Servo motor shaft, 30,000 a year. All positions run rearwards from the mounting face.

- Output: 19 h6, from -35; key 6 x 6 x 25 centred at -19.5; M6 thread in the end. A pulley must stop before the motor's pilot, which ends at -3.
- Rubber lip seal for a 20 mm shaft, from -2.8 to 2.2.
- Front bearing 20 x 42 x 12, from 5, fitted over the output end.
- Rotor core, bore 22, from 23 to 65, with a 3 mm ring at each end; all pressed on from the rear. The core has a tongue 3.95 wide and 1.2 high.
- Rear bearing 15 x 32 x 9, from 79.3, kept on by a circlip.
- A magnet holder with a 6 mm stem, 6 long, enters the rear end at 90.5.

A belt pulls 392 N at the key's middle, 147 N pushes inwards, and torque peaks at 7.2 N m.

Parts arrive from both ends, so the diameters rise from each end to a 25 mm collar, which stops the front bearing on one side and the rotor's ring on the other.

The belt bends the shaft most at the front bearing: 392 x 30.5 = 12 N m, about 15 MPa at the 19.5 mm relief groove. Strength is ample, and 42CrMo4 is chosen because the seal's track can be induction hardened. The track measures 19.9 mm, so the 20 mm bearing slips over it. Its step at -5.5 stops the pulley.

The rotor's seat is 22.03 mm for a press fit. A 4 mm wide way, open to the rear, takes the core's tongue. Relief grooves at the ground shoulders let the wheel run out and the bearings sit flat.

The part is turned from bar, milled for keyway and tongue, then ground on 60 degree centres. The rear centre opens into the reamed hole for the magnet holder.

CAD program (FreeCAD, mm):

```python
"""Shaft."""

import math
import FreeCAD as App
import Part
from FreeCAD import Vector

LEAD = 0.5  # chamfer at the rear end
SHAFT_D, SHAFT_OUT, SHAFT_UNDER = 19, 35, 0.01
KEY_W, KEY_L, KEYWAY_DEPTH, KEY_Z = 6, 25, 3.5, -19.5
END_THREAD, END_THREAD_DEPTHS, CENTRE_D = 6, (16, 19), 7
SHOULDER_Z = -5.5  # a hub stops here, clear of the pilot
FRONT_BEARING, FRONT_BEARING_Z = (20, 42, 12), 5
REAR_BEARING, REAR_BEARING_Z = (15, 32, 9), 79.3
TRACK_D = 19.9  # the seal's track, h11: the bearing slips over it
K5 = 0.01
WAVE_ROOM = 2
CIRCLIP_GROOVE_D = 14.3
CIRCLIP_GROOVE_W = 1.1
FRONT_SEAT_Z = FRONT_BEARING_Z - WAVE_ROOM
BEARING_END = FRONT_BEARING_Z + FRONT_BEARING[2]
REAR_SEAT_Z = REAR_BEARING_Z + REAR_BEARING[2]
SHEET, SHEETS = 0.5, 84
STACK_Z = 23
STACK_L = SHEET * SHEETS
STACK_END = STACK_Z + STACK_L
CORE_BORE = 22
CORE_FIT = 0.03
TONGUE_W = 4
TONGUE_H = 1.2
TONGUE_CLEAR = 0.005  # between the tongue way's round end and the undercut
RING_T = 3
COLLAR_D, SHAFT_END = 25, 90.5
UNDERCUT_W, UNDERCUT = 1.5, 0.25
STEM_D = 6
STEM_L = 6
METRIC = {2: (0.4, 1.6, 2.4), 2.5: (0.45, 2.05, 2.9), 3: (0.5, 2.5, 3.4), 6: (1, 5, 6.6)}


def tan(angle):
    return math.tan(math.radians(angle))


def slot(floor, start, end, width, height):
    """A round-ended slot along z, from its floor toward +y; start and end are the centres of its ends."""
    r = width / 2
    a, b = Vector(-r, floor, start), Vector(r, floor, start)
    c, d = Vector(r, floor, end), Vector(-r, floor, end)
    outline = Part.Wire([
        Part.Arc(a, Vector(0, floor, start - r), b).toShape(),
        Part.LineSegment(b, c).toShape(),
        Part.Arc(c, Vector(0, floor, end + r), d).toShape(),
        Part.LineSegment(d, a).toShape(),
    ])
    return Part.Face(outline).extrude(Vector(0, height, 0))


def half_section(corners):
    """A profile of (radius, z) corners, ready to revolve about z."""
    points = [Vector(r, 0, z) for r, z in corners]
    return Part.Face(Part.makePolygon(points + points[:1]))


def drilled(d, depth, thread=None, thread_depth=0, point=140):
    """The room that a drill leaves below z = 0, and a tap after it."""
    mouth = [(thread / 2, 0), (thread / 2, -thread_depth), (d / 2, -thread_depth)] if thread else [(d / 2, 0)]
    profile = half_section([(0, 0), *mouth, (d / 2, -depth), (0, -depth - d / 2 * tan(90 - point / 2))])
    return profile.revolve(Vector(0, 0, 0), Vector(0, 0, 1), 360)


def tapped(size, depths, point=140):
    return drilled(METRIC[size][1], depths[1], size, depths[0], point)


def reamed(d, depth):
    return drilled(d - 0.2, depth + 1, d, depth)


CORE_Z, CORE_END = STACK_Z - RING_T, STACK_END + RING_T
SHAFT_NECK = 19
OUTPUT_R = (SHAFT_D - SHAFT_UNDER) / 2
SHAFT_FRONT = [(OUTPUT_R - 1, -SHAFT_OUT), (OUTPUT_R, -SHAFT_OUT + 1), (OUTPUT_R, SHOULDER_Z), (TRACK_D / 2, SHOULDER_Z), (TRACK_D / 2, FRONT_SEAT_Z),
               ((FRONT_BEARING[0] + K5) / 2, FRONT_SEAT_Z + 1), ((FRONT_BEARING[0] + K5) / 2, BEARING_END), (COLLAR_D / 2, BEARING_END)]
SHAFT_REAR = [(REAR_BEARING[0] / 2 - LEAD, SHAFT_END), ((REAR_BEARING[0] + K5) / 2, SHAFT_END - LEAD), ((REAR_BEARING[0] + K5) / 2, REAR_BEARING_Z),
              (SHAFT_NECK / 2, REAR_BEARING_Z), (SHAFT_NECK / 2, CORE_END + 3), ((CORE_BORE + CORE_FIT) / 2, CORE_END + 0.5),
              ((CORE_BORE + CORE_FIT) / 2, CORE_Z), (COLLAR_D / 2, CORE_Z)]
SHAFT_GROOVES = [(SHAFT_D - 2 * UNDERCUT, SHOULDER_Z - 1, 1), (FRONT_BEARING[0] - 2 * UNDERCUT, BEARING_END - UNDERCUT_W, UNDERCUT_W), (CORE_BORE - 2 * UNDERCUT, CORE_Z, 1),
                 (REAR_BEARING[0] - 2 * UNDERCUT, REAR_BEARING_Z, UNDERCUT_W), (CIRCLIP_GROOVE_D, REAR_SEAT_Z, CIRCLIP_GROOVE_W)]  # diameter, z, width
TONGUE_WAY = (STACK_Z + TONGUE_CLEAR, CORE_END + 3, CORE_BORE / 2 - TONGUE_H - 0.2)  # from, to, floor

centre_depth = CENTRE_D / 2 / tan(30)
centre = Part.makeCone(0, CENTRE_D / 2, centre_depth, Vector(0, 0, -centre_depth))

profile = half_section([(0, -SHAFT_OUT), *SHAFT_FRONT, *reversed(SHAFT_REAR), (0, SHAFT_END)])
shaft = profile.revolve(Vector(0, 0, 0), Vector(0, 0, 1), 360)
for d, z, width in SHAFT_GROOVES:
    base = Vector(0, 0, z)
    groove = Part.makeCylinder(COLLAR_D / 2, width, base).cut(Part.makeCylinder(d / 2, width, base))
    shaft = shaft.cut(groove).removeSplitter()

key_reach = (KEY_L - KEY_W) / 2
shaft = shaft.cut(slot(SHAFT_D / 2 - KEYWAY_DEPTH, KEY_Z - key_reach, KEY_Z + key_reach, KEY_W, KEY_W))
start, end, floor = TONGUE_WAY
shaft = shaft.cut(slot(floor, start, end, TONGUE_W, TONGUE_W))

for tool in (tapped(END_THREAD, END_THREAD_DEPTHS), centre):
    turned = tool.rotated(Vector(0, 0, 0), Vector(1, 0, 0), 180)
    shaft = shaft.cut(turned.translated(Vector(0, 0, -SHAFT_OUT)))
for tool in (reamed(STEM_D, STEM_L + 1), centre):
    shaft = shaft.cut(tool.translated(Vector(0, 0, SHAFT_END)))

result = shaft.removeSplitter()
Part.show(result)
```
